Staff choose a table on a touch screen set in the back of a waiter robot. The screen should stand upright, but the 3 mm plastic shell behind it is curved and leans, so a part is wanted that joins the two. The datum is the screen's middle, on its vertical mounting plane. The shell's surface lies 12 mm inward of that plane at mid-height, about 8 mm at 60 mm above and 23 mm at 60 mm below; it is supplied as a surface. It has a window of 119 x 93 mm, its corners rounded to 4 mm. The screen's flange is 138 x 112 x 4 mm, with holes for 2.9 x 9.5 mm tapping screws on a 128 x 102 mm rectangle, and its body, 118 x 92 mm with corners rounded to 4 mm, reaches 34 mm in. Greasy fingers press it and cloths wipe it all day. One for each robot, 120 a year.

This is a wedge-shaped frame: flat where the screen sits, and shaped to the shell on the other side. Its depth changes with height, from 8 mm at the top to 23 mm at the bottom, so it is sintered in PA12, which needs no tool, and painted like the shell.

The outside is 146 x 120 mm, which leaves a border of 4 mm round the screen's flange. The corners are rounded to 10 mm for the cloth. The opening repeats the shell's window, 119 x 93 mm, so the screen's body passes with 0.5 mm on each side.

Four 2.3 mm pilot holes take the tapping screws. Beyond the 4 mm flange each screw bites 5.5 mm, less than the frame's thinnest part. The back stops 0.1 mm short of the shell for a glue line, so the frame needs no screws of its own.

CAD program (build123d, mm):

```python
"""Screen bezel, drawn where it sits on the robot: x to the robot's left, y to its back, z up from the floor.
The datum, the screen's middle on its mounting plane, lies at (0, 160, 1085)."""

import functools
import math
from bisect import bisect
from itertools import accumulate
from build123d import *

SIDES = (1, -1)  # left, right
BOND = 0.1
MID = 28  # y of the seam between the body's front and back shells
BODY_ROWS = [
    (130, 224, -213, 228, 1.2, 1.03),
    (250, 222, -211, 227, 1.2, 1.03),
    (390, 213, -205, 216, 1.3, 1.0),
    (515, 200, -195, 204, 1.4, 1.0),
    (620, 182, -175, 194, 1.45, 1.0),
    (700, 164, -150, 184, 1.4, 1.1),
    (750, 148, -130, 171, 1.4, 1.2),
    (790, 131, -114, 145, 1.45, 1.3),
    (830, 114, -105, 118, 1.5, 1.5),
    (875, 109, -103, 108, 1.7, 1.6),
    (930, 112, -113, 114, 1.9, 1.7),
    (985, 122, -126, 126, 2.1, 1.9),
    (1040, 134, -140, 140, 2.3, 2.1),
    (1085, 139, -147, 148, 2.4, 2.3),
    (1110, 140, -144, 150, 2.4, 2.4),
    (1135, 140, -120, 152, 2.2, 2.5),
    (1158, 134, -78, 152, 1.6, 2.5),
    (1173, 119, -50, 149, 1.2, 2.2),
    (1184, 98, -31, 135, 1.0, 1.6),
    (1191, 70, -21, 104, 1.0, 1.0),
    (1195, 47, -13, 77, 1.0, 1.0),
    (1199, 31, -3, 59, 1.0, 1.0),
]
TORSO_TOP = BODY_ROWS[-1][0]
SKIN_DRAFT, SECTION_STEP = 2.5, 13
SHOULDER_DRAFT, SHOULDER_DRAFT_Z = 7, 1158  # more draft where the shoulders level off
CORNER_POWER = 10  # how crisply the flats run into the sides
SCREEN_Z = 1085
SCREEN_Y = 160
SCREEN_R = 4
SCREEN_CUT = (119, 93)
SCREEN_HOLES = (128, 102)
BEZEL = (146, 120)
PILOT = {2.9: 2.3, 3.5: 2.8}  # for tapping screws
CUT = Mode.SUBTRACT


def tan(degrees):
    return math.tan(math.radians(degrees))


def polar(r, degrees):
    return r * math.cos(math.radians(degrees)), r * math.sin(math.radians(degrees))


def grid(w, h, x=0, y=0):
    return [(x + a * w / 2, y + b * h / 2) for a in SIDES for b in SIDES]


def between(rows, at):
    """The row at any station, on curves that pass through the given rows without overshoot."""
    k = min(max(bisect([r[0] for r in rows], at) - 1, 0), len(rows) - 2)
    h = rows[k + 1][0] - rows[k][0]
    t, out = (at - rows[k][0]) / h, []
    for i in range(1, len(rows[0])):
        a, b, c = ((rows[j + 1][i] - rows[j][i]) / (rows[j + 1][0] - rows[j][0]) for j in (max(k - 1, 0), k, min(k + 1, len(rows) - 2)))
        p, q = (2 * u * b / (u + b) if u * b > 0 else 0 for u in (a, c))
        bend = t * (1 - t) * ((p - b) * (1 - t) - (q - b) * t) if 0 <= t <= 1 else 0
        out.append(rows[k][i] + h * (b * t + bend))
    return out


def curve(points, closed=False):
    return Edge.make_spline([Vector(p) for p in points], periodic=closed, parameters=list(range(len(points) + closed)))


def skin_xy(turn, z):
    """The body's outline at height z: turn 0 is the left seam, 90 the back, -90 the front."""
    half, front, back, flat_front, flat_back = between(BODY_ROWS, z)
    u, v = polar(1, turn)
    depth, flat = (back - MID, flat_back) if v > 0 else (MID - front, flat_front)
    s = (math.hypot(u, v / flat) ** CORNER_POWER + (1 - flat**-CORNER_POWER) * v**CORNER_POWER) ** (-1 / CORNER_POWER)
    draft = SKIN_DRAFT + SHOULDER_DRAFT * max(z - SHOULDER_DRAFT_Z, 0) / (TORSO_TOP - SHOULDER_DRAFT_Z)
    return (half - depth * abs(v) * s * tan(draft)) * u * s, MID + depth * v * s


def skin_normal(turn, z):
    (x0, y0), (x1, y1), (x2, y2), (x3, y3) = skin_xy(turn - 0.1, z), skin_xy(turn + 0.1, z), skin_xy(turn, z - 0.05), skin_xy(turn, z + 0.05)
    n = (y1 - y0, x0 - x1, 10 * ((x1 - x0) * (y3 - y2) - (y1 - y0) * (x3 - x2)))
    return tuple(v / math.hypot(*n) for v in n)


def skin(turn, z, out=0):
    """The point at height z that lies so far outside the body's surface."""
    foot, n = z, (0, 0, 0)
    for _ in range(3 if out else 0):
        n = skin_normal(turn, foot)
        foot = z - out * n[2]
    x, y = skin_xy(turn, foot)
    return x + out * n[0], y + out * n[1], z


@functools.cache
def levels(low, high):
    """Heights of the sections, closer where the surface levels off."""
    fine = [low + (high - low) * (1 - (1 - k / 600) ** 2) for k in range(601)]
    rims = [[skin(turn, z) for turn in (-90, 45)] for z in fine]
    run = [0, *accumulate(max(map(math.dist, a, b)) / SECTION_STEP for a, b in zip(rims, rims[1:]))]
    count = max(round(run[-1]), 4)
    return [low, *(fine[bisect(run, run[-1] * k / count)] for k in range(1, count)), high]


@functools.cache
def skin_face(side, low, high, out):
    """The front (-1) or back (1) of the body between two heights, grown by out: the face, and its lower, upper, right and left edge."""
    wires = []
    for z in levels(low, high):
        turns = [side * 180 * k / 24 for k in range(25)]
        if z == low or high < TORSO_TOP:
            points = [Vector(skin(turn, z, out)) for turn in turns]
        else:
            points = [Vector(skin(turn, z)) + Vector(skin_normal(turn, z) if z < TORSO_TOP else (0, 0, 1)) * out for turn in turns]
        points[0].Y = points[-1].Y = MID
        wires.append(Wire([curve(points)]))
    face = Shell.make_loft(wires).faces()[0]
    up, across = (sorted(face.edges(), key=lambda edge: (edge @ 0.5).dot(way)) for way in (Vector(0, 0, 1), Vector(1, 0, 0)))
    return face, up[0], up[-1], across[0], across[-1]


def chord(edge):
    return Edge.make_line(edge @ 0, edge @ 1)


def closed(curved, rims):
    return Solid(Shell([*curved, *(Face(Wire(edges)) for edges in rims)])).fix()


def half_body(side, low, high, out=0):
    face, lower, upper, right, left = skin_face(side, low, high, out)
    return closed([face], [[lower, chord(lower)], [upper, chord(upper)], [chord(lower), right, chord(upper), left]])


face = Plane((0, SCREEN_Y, SCREEN_Z), (1, 0, 0), (0, -1, 0))
with BuildPart() as bezel:
    with BuildSketch(face):
        RectangleRounded(*BEZEL, 10)
        RectangleRounded(*SCREEN_CUT, SCREEN_R, mode=CUT)
    extrude(amount=40)
    add(half_body(1, SCREEN_Z - 70, SCREEN_Z + 70, BOND), mode=CUT)
    with BuildSketch(face):
        with Locations(*grid(*SCREEN_HOLES)):
            Circle(PILOT[2.9] / 2)
    extrude(amount=40, mode=CUT)

result = bezel.part
```
